This arm swings a sampling needle about an upright shaft. Measure from the shaft's axis and its flange's underside, x toward the needle. The 33 mm flange has an 18 mm spigot, 1 mm deep, M3 threads at (7.5, -10), (-9, -10), (-7.5, 10) and a 2 mm dowel at (9, 10). The needle hangs at x = 90 from a horizontal run 14 mm down, bent at 3.4 mm radius. Its hexagon body, 7.94 mm across flats, corner up, spans x = 52 to 64.4; a groove at x = 61.5 must fix its radius. A lock under it pivots on a 2 mm pin at x = 72.5, 11.7 mm down. Two 2.5 mm rods (x = 86, y = ±3.75) slide upright in 4.5 mm bushes. Their 5.3 mm spring, up to 77 mm long, pulls a slider inside the arm, 6.3 mm high, from y = -3.4 to 7.7; its other end hooks on a 2 mm post at x = -15. A tape from the rods' tops comes down and turns under a roller on a 2 mm pin at x = 78.4, 3.6 mm down, doubles round the slider's roller and ends on a 2 mm pin at x = 74.2, 2.1 mm down. An encoder at (44, 6.3) reads a code strip on the slider; its lid takes M2 screws at (38, -6.5) and (60, -6.1), and its leads pass under the flange at y = -6. The needle's holder has a 2.2 mm peg at x = 28, and the lock's 0.8 mm wire clip turns at x = 27, 4.5 mm down. The needle pushes up with 40 N. Vapour; 600 a year.

The arm must house a long spring and still hold the needle stiffly, so it is a shallow trough, open at the top. It is 8.5 mm deep and tapers from 28.6 mm wide at the hub to 16.6 mm near the tip. The track is 7 mm wide over a 2 mm floor, with a bay beside it for the slider's side bar. Just outside the flange 40 N x 71 mm gives about 16 MPa, little for A356.

Lugs, posts and blocks stand on the underside, which suits investment casting; 600 a year doesn't carry a die-casting tool. The top, the track and the spigot's recess are milled from above, the needle's seats from below.

The hexagon's two upper flats lie in a 120 degree vee, which centres the body whatever its size error, and a 2 mm dowel hole in the vee serves the groove. An anvil at the tip has a round seat for the needle's bend, so the thrust goes into the arm there and doesn't bend the horizontal tube. The round seat also pushes the needle back: without friction the tube passes 40 N lengthwise to the dowel, about 13 MPa of shear in its 2 mm, which is little.

The part in CadQuery (millimetres):

```python
"""Carrier. The swinging arm. Its track holds the pusher's spring and slider, its vee the needle; three screws fix it to the theta shaft. z = 0 is the arm's underside, 8.5 mm below the underside of the shaft's flange."""

import math
import cadquery as cq

NEEDLE_RADIUS = 90
M3_SINK = 6.8
LEAD_IN = 0.3
PUSHER_HEAD = (44, 6.3)
HEAD_WINDOW = (7, 6)
FLANGE_D = 33
SPIGOT = 18
SPIGOT_DEPTH = 1.2
DOWEL_R = 13.5
DOWEL_ANGLE = 48
DISC_R, DISC, CARRIER = 19, 4, 8.5
CARRIER_ROOT, CARRIER_TIP, CARRIER_TIP_X = 14.3, 8.3, 88
CARRIER_SCREWS = ((7.5, -10), (-9, -10), (-7.5, 10))
CARRIER_HOLES = (((0, 0), 2.5), ((-8, 0), 4.5))
POSTS, POST = ((14, 11.3), (14, -11.3)), (4, 3, 9)
TRACK, TRACK_END, TRACK_FLOOR, TRACK_NECK = 7, 82.6, 2, 4.3
BAY_X, BAY_Y = (15.5, 72.4), 7.8  # the code strip's way beside the track
HEAD_RELIEF = 2  # depth of the notch in the bay's wall for the encoder, which lies across its strip
RIM_NOTCH = (3, 2.5)
FLEX_WAY, FLEX_WAY_Y, FLEX_WAY_END = 2.5, -6, 23
SPRING_POST_X = -15
ROLLER_AT = (9.2, 4.9)
TAPE_PINS = ((78.4, ROLLER_AT[1]), (74.2, 6.4))  # the first carries the roller at the tape's corner, the second its knotted end
LID_SCREWS = ((38, -6.5), (60, -6.1))
PUSHER_X = 86
PUSHER_PITCH = 7.5
BUSH_D = 4.5
BUSH_SINK = 5.7
NEEDLE_D = 1.2
NEEDLE_Z = -5.5
NEEDLE_BEND = 3.4
KNEE = (NEEDLE_RADIUS - NEEDLE_BEND, NEEDLE_Z - NEEDLE_BEND)
ANVIL, ANVIL_X, ANVIL_Z = 3.2, (88.4, 94), -7.8
BODY_AF = 7.94
VEE, VEE_X, VEE_Z = 7.8, (52.3, 64.1), -3  # the body's two upper flats lie in it
KEY_X = 61.5
BODY_CORNER = BODY_AF / math.sqrt(3)
SOCKET_PEG_X = 28
SOCKET_PEG = 2.4
LOCK_PIN = (72.5, -3.2)
LOCK_LUG_Y = (2.5, 6.1)
CLIP_X = 27
CLIP_Z = 4
CLIP_HOLE = 0.9


def half_width(x):
    """Half the width of the tapered carrier."""
    return CARRIER_ROOT + (CARRIER_TIP - CARRIER_ROOT) * x / CARRIER_TIP_X


CARRIER_DOWEL = (DOWEL_R * math.cos(math.radians(DOWEL_ANGLE)), DOWEL_R * math.sin(math.radians(DOWEL_ANGLE)))
PUSHER_RODS = [(PUSHER_X, -PUSHER_PITCH / 2), (PUSHER_X, PUSHER_PITCH / 2)]
POCKET = CARRIER - TRACK_FLOOR

tip = CARRIER_TIP_X + CARRIER_TIP
arm = (
    cq.Workplane("XY")
    .polyline([(0, -CARRIER_ROOT), (tip, -half_width(tip)), (tip, half_width(tip)), (0, CARRIER_ROOT)])
    .close()
    .extrude(CARRIER)
    .edges("|Z and >X")
    .fillet(7)
)
carrier = (
    cq.Workplane("XY")
    .circle(DISC_R)
    .extrude(DISC)
    .union(cq.Workplane("XY").circle(FLANGE_D / 2).extrude(CARRIER))
    .union(arm)
)

# The spring's way, and beside its outer part the bay for the code strip.
track = (
    cq.Workplane("XY", origin=(0, 0, TRACK_FLOOR))
    .polyline([
        (-DISC_R - 3, -TRACK / 2),
        (BAY_X[1], -TRACK / 2),
        (BAY_X[1], BAY_Y),
        (BAY_X[0], BAY_Y),
        (BAY_X[0], TRACK / 2),
        (-DISC_R - 3, TRACK / 2),
    ])
    .close()
    .extrude(POCKET)
    .edges("|Z and (>X or >Y)")
    .fillet(2)
)
carrier = carrier.cut(track)

angle = math.degrees(math.atan2(*CARRIER_SCREWS[1][::-1]))
rim_notch = (
    cq.Workplane("XY")
    .center(DISC_R, 0)
    .slot2D(6, RIM_NOTCH[0])
    .extrude(RIM_NOTCH[1])
    .rotate((0, 0, 0), (0, 0, 1), angle)
)
carrier = carrier.cut(rim_notch)

posts = (
    cq.Workplane("XY")
    .pushPoints(POSTS)
    .rect(POST[0], POST[1])
    .extrude(-POST[2])
    .edges("|Z")
    .fillet(0.6)
)
carrier = carrier.union(posts)

x, z = LOCK_PIN
lug = (
    cq.Workplane("XZ", origin=(0, -LOCK_LUG_Y[0], 0))
    .polyline([(x - 3, 0), (x - 3, z - 3), (x + 3, z - 3), (x + 3, 0)])
    .close()
    .extrude(LOCK_LUG_Y[1] - LOCK_LUG_Y[0])
    .edges("|Y and <Z")
    .fillet(2.5)
)
carrier = carrier.union(lug).union(lug.mirror("XZ"))

# the block for the needle body's vee, and the anvil that takes the needle's thrust at its knee
vee_block = (
    cq.Workplane("XY", origin=(sum(VEE_X) / 2, 0, 0))
    .rect(VEE_X[1] - VEE_X[0], VEE)
    .extrude(VEE_Z)
    .edges("|Z")
    .fillet(0.6)
)
heel, end = ANVIL_X
anvil = (
    cq.Workplane("XZ")
    .polyline([(heel, 0), (heel, ANVIL_Z), (end - 1, ANVIL_Z), (end, 0)])
    .close()
    .extrude(ANVIL / 2, both=True)
    .edges("|Y and <Z")
    .edges(">X")
    .fillet(1)
)
carrier = carrier.union(vee_block).union(anvil)

flex_way = (
    cq.Workplane("XY", origin=((FLEX_WAY_END - DISC_R - 3) / 2, FLEX_WAY_Y, TRACK_FLOOR))
    .slot2D(FLEX_WAY_END + DISC_R + 3, FLEX_WAY)
    .extrude(POCKET)
)
neck_start = BAY_X[1] - TRACK
neck = (
    cq.Workplane("XY", origin=((neck_start + TRACK_END) / 2, 0, TRACK_FLOOR))
    .rect(TRACK_END - neck_start, TRACK_NECK)
    .extrude(POCKET)
    .edges("|Z")
    .fillet(2)
)
head_window = (
    cq.Workplane("XY", origin=(*PUSHER_HEAD, CARRIER - HEAD_RELIEF))
    .rect(*HEAD_WINDOW)
    .extrude(HEAD_RELIEF)
    .edges("|Z")
    .fillet(2)
)
spigot = (
    cq.Workplane("XZ")
    .polyline([
        (0, CARRIER - SPIGOT_DEPTH),
        (SPIGOT / 2, CARRIER - SPIGOT_DEPTH),
        (SPIGOT / 2, CARRIER - LEAD_IN),
        (SPIGOT / 2 + LEAD_IN, CARRIER),
        (0, CARRIER),
    ])
    .close()
    .revolve(360, (0, 0, 0), (0, 1, 0))
)
carrier = carrier.cut(flex_way).cut(neck).cut(head_window).cut(spigot)

flank = VEE / 2 * math.tan(math.radians(30))
ridge = NEEDLE_Z + BODY_CORNER
vee = (
    cq.Workplane("YZ", origin=(VEE_X[0], 0, 0))
    .polyline([(0, ridge), (-VEE / 2, ridge - flank), (VEE / 2, ridge - flank)])
    .close()
    .extrude(VEE_X[1] - VEE_X[0])
)
key_hole = cq.Workplane("XY", origin=(KEY_X, 0, VEE_Z)).circle(1).extrude(TRACK_FLOOR - VEE_Z)
knee = cq.Workplane("XY", origin=(KNEE[0], 0, KNEE[1])).sphere(NEEDLE_BEND + NEEDLE_D / 2)
carrier = carrier.cut(vee).cut(key_hole).cut(knee)

for places, d in (
    ([CARRIER_DOWEL], 2.1),
    (LID_SCREWS, 2),
    ([(SPRING_POST_X, 0)], 2),
    ([(SOCKET_PEG_X, 0)], SOCKET_PEG),
    *(([p], d) for p, d in CARRIER_HOLES),
):
    carrier = carrier.cut(cq.Workplane("XY").pushPoints(places).circle(d / 2).extrude(CARRIER))

# the screws are sunk from below, the pusher's bushes from above
carrier = (
    carrier.copyWorkplane(cq.Workplane("YX"))
    .pushPoints([(y, x) for x, y in CARRIER_SCREWS])
    .cskHole(3.2, M3_SINK, 90, depth=CARRIER)
)
carrier = (
    carrier.copyWorkplane(cq.Workplane("XY", origin=(0, 0, CARRIER)))
    .pushPoints(PUSHER_RODS)
    .cskHole(BUSH_D, BUSH_SINK, 90, depth=CARRIER)
)

pins = cq.Workplane("XZ").pushPoints([LOCK_PIN, *TAPE_PINS]).circle(1).extrude(CARRIER_ROOT, both=True)
clip_start = half_width(CLIP_X) - 3
clip_hole = (
    cq.Workplane("XZ", origin=(CLIP_X, -clip_start, CLIP_Z))
    .circle(CLIP_HOLE / 2)
    .extrude(CARRIER_ROOT - clip_start)
)
carrier = carrier.cut(pins).cut(clip_hole).cut(clip_hole.mirror("XZ"))

result = carrier
```
